Please design the carrier that holds four right-angle contacts in a stacked card connector. Datum: cage roof (z toward board), port mouths (y), mm.

The contacts are 0.2 thick and 0.8 wide. Their runs enter at z 5.45, 7.25, 18.0 and 19.8 and turn to the board at y 60.0, 57.6, 55.2 and 52.8; the beams stay free ahead of y 51.6. The board is at z 25.5.

Ten carriers stand side by side, at 0.8 pitch, in a housing pocket from y 51.6 to a cover at y 62.75. Five are these; they alternate with five whose contacts turn to the board 1.2 further back. The pocket's roof-side wall is at z 1.4 at the rear and 1.5 at the front. A window in its front wall, z 10.48 to 14.78, leads to the housing's face at y 48.8. The carrier goes in from behind and must hold by itself until the cover is on.

Cards push it rearward with 2.6 N. Neighbouring contacts see 500 V. Plastics: V-0. Annual quantity: 2.4 million.

I mould the carrier round its contacts while they're still on their lead frame. That fixes all four at once and avoids 9.6 million separate insertions a year. The plastic is PBT with 30% glass, V0.

Thickness equals the pitch, 0.8. It leaves 0.3 of plastic on each side of a contact, so 0.6 between neighbours. Holes of 1 mm along the upright runs are left by the pins that hold the metal in the mould.

The outline fills the pocket, so the cover backs it against the cards' push. A key 4.2 high passes through the housing's window. Two slits free an arm 0.8 thick in it, whose 0.35 barb snaps behind the housing's face. The arm is about 6.8 long, so the snap strains it by 1.5 x 0.8 x 0.35 / 6.8² = 0.9%, which I accept for a single assembly. Chamfers on the key's front lead it in.

CAD program (CadQuery, mm):

```python
"""The carrier, here called a wafer; x = 0 is the middle of its thickness."""

from math import radians, tan
import cadquery as cq

T = 0.25
PLAY = 0.05
LATCH_T = 0.3  # sheet of the folded plate between the two stacked ports
PORT_H = 8.95
HEIGHT, DEPTH = 25.25, 63
MID = HEIGHT / 2  # halfway between the two ports
LEG_Z = MID - PORT_H - T - LATCH_T / 2  # from there to the middle of each leg of that plate
DRAFT = 0.5
BODY_Y = 48.8
BODY_END = DEPTH - T
LEAD_IN = 0.3
CARD_Z = 2.85  # the SFP card lies 2.75 over the module's belly, and that 0.1 over the port's floor
SLOT_Z = [MID + side * (LEG_Z + LATCH_T / 2 + CARD_Z) for side in (1, -1)]
POCKET_Y = 51.6
POCKET_Z = 1.4
WAFER_T = 0.8
KEY_H, KEY_Y = 4.2, 47.7  # a wafer's key passes through the housing
PINCH_D, PINCH_PITCH = 1, 4  # holes of the pins that hold the runs in the mould
HOOK_W, HOOK_ROOT, HOOK_BARB = 0.8, 55.6, 0.35  # an arm slit from the key snaps behind the housing's face
CONTACT_T, RUN_W, RUN_R, RUN_Z = 0.2, 0.8, 0.9, 0.9
TAIL_Y, TAIL_PITCH = 52.8, 1.2
ROWS = [(z, side) for z in SLOT_Z for side in (1, -1)]  # from the board toward the roof


def run_corner(n):
    """(y, z) where a contact turns toward the board. Even n are this carrier's, odd n its neighbours'."""
    z, side = ROWS[n // 2]
    return TAIL_Y + n * TAIL_PITCH, z + side * RUN_Z


def make_run(n):
    """The run of contact n inside the wafer, from its front to the board."""
    tail, z = run_corner(n)
    half = RUN_W / 2
    return (
        cq.Workplane("YZ", origin=(-CONTACT_T / 2, 0, 0))
        .moveTo(POCKET_Y, z - half)
        .lineTo(tail - RUN_R, z - half)
        .tangentArcPoint((tail + half, z + RUN_R), relative=False)
        .lineTo(tail + half, HEIGHT)
        .lineTo(tail - half, HEIGHT)
        .lineTo(tail - half, z + RUN_R)
        .tangentArcPoint((tail - RUN_R, z + half), relative=False)
        .lineTo(POCKET_Y, z + half)
        .close()
        .extrude(CONTACT_T)
    )


def make_wafer():
    """Moulded over four contacts."""
    inserts = range(0, 2 * len(ROWS), 2)
    floor = POCKET_Z + (BODY_END - POCKET_Y) * tan(radians(DRAFT))
    hook, catch = MID - KEY_H / 2, BODY_Y - PLAY
    plane = cq.Plane(origin=(-WAFER_T / 2, 0, 0), xDir=(0, 1, 0), normal=(1, 0, 0))

    # plate and key
    wafer = (
        cq.Workplane(plane)
        .polyline([
            (KEY_Y, hook), (POCKET_Y, hook), (POCKET_Y, floor), (BODY_END, POCKET_Z),
            (BODY_END, HEIGHT), (POCKET_Y, HEIGHT), (POCKET_Y, hook + KEY_H), (KEY_Y, hook + KEY_H),
        ])
        .close()
        .extrude(WAFER_T)
        .edges("|X and <Y")
        .chamfer(LEAD_IN)
        .edges(cq.selectors.NearestToPointSelector((0, POCKET_Y, floor)))
        .chamfer(LEAD_IN)
    )

    # snap hook
    slits = (
        cq.Workplane(plane)
        .pushPoints([(KEY_Y, hook - HOOK_W / 2), (KEY_Y, hook + 1.5 * HOOK_W)])
        .slot2D(2 * (HOOK_ROOT - KEY_Y), HOOK_W)
        .extrude(WAFER_T)
    )
    barb = (
        cq.Workplane(plane)
        .polyline([(KEY_Y + LEAD_IN, hook), (catch - 2 * PLAY, hook - HOOK_BARB), (catch, hook - HOOK_BARB), (catch, hook)])
        .close()
        .extrude(WAFER_T)
    )
    wafer = wafer.cut(slits).union(barb)

    # pinch holes
    pinches = [
        (tail, z + (i + 0.5) * PINCH_PITCH)
        for tail, z in map(run_corner, inserts)
        for i in range(int((HEIGHT - z) / PINCH_PITCH))
    ]
    wafer = wafer.cut(cq.Workplane(plane).pushPoints(pinches).circle(PINCH_D / 2).extrude(WAFER_T))

    for n in inserts:
        wafer = wafer.cut(make_run(n))
    return wafer


result = make_wafer()
```
